Beside the pilot's right hip we need a stand for three controls: a side stick, a key switch and an emergency stop. It is fixed to a flat aluminium floor, in the strip between the seat, whose side is 252 mm from the cockpit's centre line, and a round wall of 654 mm radius.

The stick's body is 70 mm square and 45 mm deep and hangs under the top face; its neck is 42 mm across, and its four M4 threads lie on a 56 mm square. The two switches fit 22 mm holes and reach 40 mm below the face. The key's collar is 30 mm across, the stop's guard 66 mm. Leads come up from the floor and must be reachable. It takes hand forces only, with some rain. One per aircraft, so 12 a year.

Twelve a year and a flat top with open space under it point to one folded sheet. A hat section in 2 mm 5052 gives the top, two sides and two floor flanges in four bends, and its open ends let the leads in and a hand reach the plugs.

It is 260 mm long, 130 mm wide and 90 mm high. The stick's body takes 45 mm of that height below the top sheet, which leaves about 40 mm for its leads to bend.

The controls stand in line, so that each is found by feel. The stick is 70 mm forward of the middle, the key 20 mm behind it and the stop 90 mm behind. That leaves 22 mm between the key's collar and the stop's guard. The stick's neck gets a 44 mm hole.

The flanges are 24 mm wide, with a rivet hole near each corner, 20 mm from the ends.

The part in CadQuery (millimetres):

```python
"""Console, drawn about its own middle: x forward, y to the left, z up from the floor. CONSOLE_AT is where that middle stands from the cockpit's centre."""

import cadquery as cq

PLATE_T = 2
RIVET_HOLE = 4.1
CLEAR = {3: 3.4, 4: 4.5, 5: 5.5, 6: 6.6, 8: 9, 10: 11}
CONSOLE_AT, CONSOLE, CONSOLE_LIP = (170, -375), (260, 130, 90), 24
STICK_X, STICK_BOLT, KEY_X, STOP_X, SWITCH_D = 70, 28, -20, -90, 22


def corners(x, y):
    return [(x, y), (-x, y), (-x, -y), (x, -y)]


CONSOLE_RIVETS = [(CONSOLE_AT[0] + x, CONSOLE_AT[1] + y) for x, y in corners(CONSOLE[0] / 2 - 20, CONSOLE[1] / 2 + CONSOLE_LIP - 9)]


def hat(width, height, lip, t):
    """The section of a hat in sheet t thick that stands on z = 0, bent at an inside radius of t."""
    y = width / 2
    return (
        cq.Workplane("YZ")
        .moveTo(0, height)
        .hLineTo(y - 2 * t)
        .tangentArcPoint((y, height - 2 * t), relative=False)
        .vLineTo(2 * t)
        .tangentArcPoint((y + t, t), relative=False)
        .hLineTo(y + lip)
        .vLineTo(0)
        .hLineTo(y + t)
        .tangentArcPoint((y - t, 2 * t), relative=False)
        .vLineTo(height - 2 * t)
        .tangentArcPoint((y - 2 * t, height - t), relative=False)
        .hLineTo(0)
        .mirrorY()
    )


CONSOLE_HOLES = [(STICK_X, 0, 44), (KEY_X, 0, SWITCH_D + 0.5), (STOP_X, 0, SWITCH_D + 0.5)] + [(STICK_X + x, y, CLEAR[4]) for x, y in corners(STICK_BOLT, STICK_BOLT)]

result = (
    hat(*CONSOLE[1:], CONSOLE_LIP, PLATE_T)
    .extrude(CONSOLE[0] / 2, both=True)
    .copyWorkplane(cq.Workplane("XY", origin=(0, 0, CONSOLE[2])))
)
for x, y, d in CONSOLE_HOLES + [(x - CONSOLE_AT[0], y - CONSOLE_AT[1], RIVET_HOLE) for x, y in CONSOLE_RIVETS]:
    result = result.pushPoints([(x, y)]).hole(d)
```
